A robot's control cabinet of 27 kg rides on four rubber mounts. Its floor passes the whole weight to them.

Datum: the floor's middle; x across, y along.
- It is welded between two end walls, 466 mm apart along y. Their flanges leave 252 mm across x, with bends of 2 mm inner radius in the corners.
- The mounts' M8 studs come up at x = ±95, y = ±195, and take nuts inside.
- A battery unit of 1.3 kg stands at x = 75, y = −85. Two M5 threads that point up hold it, 72 mm to either side along y.
- In a van the cabinet sees jolts of 3 g.
- Indoors, dusty. We build 150 cabinets a year.

At 3 g each mount pushes with 27 × 9.81 × 3 / 4 = 199 N, and the weld to the end wall is 38 mm away. Take a strip 60 mm wide, less the 9 mm hole. In 3 mm sheet the stress is 199 × 38 / 76.5 = 99 MPa. In 2 mm it would be near 220 MPa, and soft DC01 may yield at 140. So the floor is 3 mm.

Otherwise it is a flat laser-cut plate, 251.5 × 466 mm, that fits between walls and flanges and locates itself for welding. Along y it needs no play, as the walls are pushed up against its ends before they are welded. Across x it needs some: folded flanges may stand some 0.3 mm too close, and a plate as wide as the 252 mm gap would then not go in. So it is 0.5 mm narrower, which leaves 0.2 mm even then. Its corners are rounded to 2.5 mm, a little more than the walls' bends, or it would ride up on them.

The studs of the mounts pass 9 mm holes. Two 5 mm holes take clinch studs for the battery unit, so that it is fitted from above and no screw head is in the way beneath.

CAD program (FreeCAD, mm):

```python
"""Cabinet floor. The origin is the cabinet's outer corner, level with the floor's underside; the floor's middle is at x = 130, y = 235."""

import FreeCAD as App
import Part
from FreeCAD import Vector

CLEAR = {3: 3.4, 4: 4.5, 5: 5.5, 6: 6.6, 8: 9.0, 10: 11.0, 12: 13.5, 16: 17.5, 20: 22.0, 24: 26.0}
CLINCH_STUD = (5, 15)


def pierce(shape, places, d, thickness):
    """Round holes, cut in the flat with the outline."""
    return shape.cut([Part.makeCylinder(d / 2, thickness + 0.4, place - Vector(0, 0, thickness + 0.2)) for place in places])


SHEET = 2  # thickness of the cabinet's walls


def grid(size, z=0):
    return [Vector(x * size[0] / 2, y * size[1] / 2, z) for x in (-1, 1) for y in (-1, 1)]


def moved(frame, places):
    return [frame.multVec(place) for place in places]


MODULE_FOOT = 4


def module_screws(size, z=MODULE_FOOT):
    length, width, _ = size
    return grid((length + 14, width - 20), z) if width > 80 else [Vector(s * (length / 2 + 7), 0, z) for s in (-1, 1)]


CABINET = (260, 470, 420)
CABINET_FLOOR = 3
FLOOR_PLAY = 0.5  # across, between the walls' folded flanges
BUFFER, BUFFER_AT = (130, 70, 90), App.Placement(Vector(205, 150, CABINET_FLOOR), App.Rotation(Vector(0, 0, 1), 90))  # the battery unit: its size, and its place on the floor


def cabinet_feet(z):
    middle = App.Placement(Vector(CABINET[0] / 2, CABINET[1] / 2, 0), App.Rotation())
    return moved(middle, grid((CABINET[0] - 70, CABINET[1] - 80), z))


length, width = CABINET[0] - 4 * SHEET - FLOOR_PLAY, CABINET[1] - 2 * SHEET
floor = Part.makeBox(length, width, CABINET_FLOOR, Vector((CABINET[0] - length) / 2, (CABINET[1] - width) / 2, 0))
floor = floor.makeFillet(SHEET + 0.5, [e for e in floor.Edges if e.BoundBox.ZLength > CABINET_FLOOR / 2])
floor = pierce(floor, cabinet_feet(CABINET_FLOOR), CLEAR[8], CABINET_FLOOR)
floor = pierce(floor, moved(BUFFER_AT, module_screws(BUFFER, 0)), CLINCH_STUD[0], CABINET_FLOOR)

result = floor
Part.show(result)
```
